In a floating-ball fuel cock, one ring on each side of the ball does the sealing. Distances run along the pipe from the ball's centre. The ball is 60 mm across, and when shut it is a true sphere out to 44 mm diameter round the pipe axis. The ring slides in a 52 mm aluminium bore that starts at 21 mm, with a 1 mm lead-in, and ends in a floor at 34.2 mm, where the 38 mm passage begins. A 42 x 3.5 O-ring, squeezed to 2.7 mm against that floor, presses the ring on the ball with about 400 N; a 47.5 x 2.5 O-ring must seal it in the bore, and no pressure may be trapped between the two. Fuel at 8.6 bar comes from either side and loads the ring with up to 1.83 kN, at -35 to +60 °C. Torque must stay low. 3,000 a year.

Low torque and fuel point to PTFE, turned from tube with light cuts.

Only a narrow band touches the ball, from 40.5 to 43.4 mm diameter. Its 191 mm², seen along the pipe, turns 400 N into 2.1 MPa, enough to seal at no pressure, and it stays inside the ball's 44 mm of true sphere. Shallow cones on both sides of the band take a share of the load as it beds in.

The rim groove is 2 mm deep from the bore wall, which squeezes the 2.5 mm cord by 20%. Because that squeeze is radial, it stays as the seat slides, and there is 1.5 mm of travel before the groove meets the lead-in. A 42.3 mm step at the back grips the spring ring. A 1.5 mm hole vents the space between the rings to the passage. The outside is 51.65 mm, leaving 0.35 mm for growth when hot.

CAD program (FreeCAD, mm):

```python
"""Seat. The origin is the ball's centre. The step at the back takes the O-ring that loads the seat, the groove in the rim the one that seals it."""

import math
import FreeCAD as App
import Part
from FreeCAD import Vector

BORE = 38
BALL_D = 60
SEAT_D, SEAT_FRONT, SEAT_BACK, SEAT_FLOAT = 52, 20, 34, 0.2
SEAT_BAND = (43.4, 40.5)  # diameters of the narrow sealing band, which the O-ring presses with 2 MPa
SEAT_FLARE, SEAT_RELIEF = 1, 2  # shallow cones beside the band take a share of the load at high pressure
SEAT_PLAY = 0.35  # room for the seat to grow when hot
SEAT_RING_ROOM = 2.7  # the ring behind a seat is only the spring that presses it on the ball
SEAT_STEP_D = 42.3  # the ring grips this step
RIM_RING_Z = 25.2
RIM_GROOVE_W, RIM_GROOVE_DEPTH = 3.4, 2  # a radial gland, which keeps its squeeze as the seat slides
BLEED_D = 1.5  # joins the room between a seat's two rings to the passage, so that no pressure is trapped
SEAT_STEP_Z = SEAT_BACK + SEAT_FLOAT - SEAT_RING_ROOM
BLEED_Z = (RIM_RING_Z + RIM_GROOVE_W / 2 + SEAT_STEP_Z) / 2
SEAT_OUTSIDE = [(SEAT_STEP_D / 2, SEAT_BACK), (SEAT_STEP_D / 2, SEAT_STEP_Z), ((SEAT_D - SEAT_PLAY) / 2, SEAT_STEP_Z),
                ((SEAT_D - SEAT_PLAY) / 2, SEAT_FRONT)]
BAND = [(d / 2, math.sqrt(BALL_D**2 - d**2) / 2) for d in SEAT_BAND]
BAND_ANGLE = sum(math.acos(d / BALL_D) for d in SEAT_BAND) / 2  # middle of the band, seen from the ball's centre
BAND_MIDDLE = (BALL_D / 2 * math.cos(BAND_ANGLE), BALL_D / 2 * math.sin(BAND_ANGLE))

outline = Part.makePolygon([Vector(x, 0, z) for x, z in [
    BAND[0],
    (BAND[0][0] + SEAT_FLARE, SEAT_FRONT),
    *SEAT_OUTSIDE[::-1],
    (BORE / 2, SEAT_BACK),
    (BORE / 2, BAND[1][1] + SEAT_RELIEF),
    BAND[1],
]])
band = Part.Arc(*[Vector(x, 0, z) for x, z in (BAND[1], BAND_MIDDLE, BAND[0])]).toShape()
profile = Part.Face(Part.Wire(outline.Edges + [band]))
seat = profile.revolve(Vector(0, 0, 0), Vector(0, 0, 1), 360)

groove_base = Vector(0, 0, RIM_RING_Z - RIM_GROOVE_W / 2)
rim_groove = Part.makeCylinder(SEAT_D / 2, RIM_GROOVE_W, groove_base).cut(
    Part.makeCylinder(SEAT_D / 2 - RIM_GROOVE_DEPTH, RIM_GROOVE_W, groove_base)
)
bleed = Part.makeCylinder(BLEED_D / 2, SEAT_D / 2, Vector(0, 0, BLEED_Z), Vector(0, 1, 0))

result = seat.cut(rim_groove).cut(bleed)
Part.show(result)
```
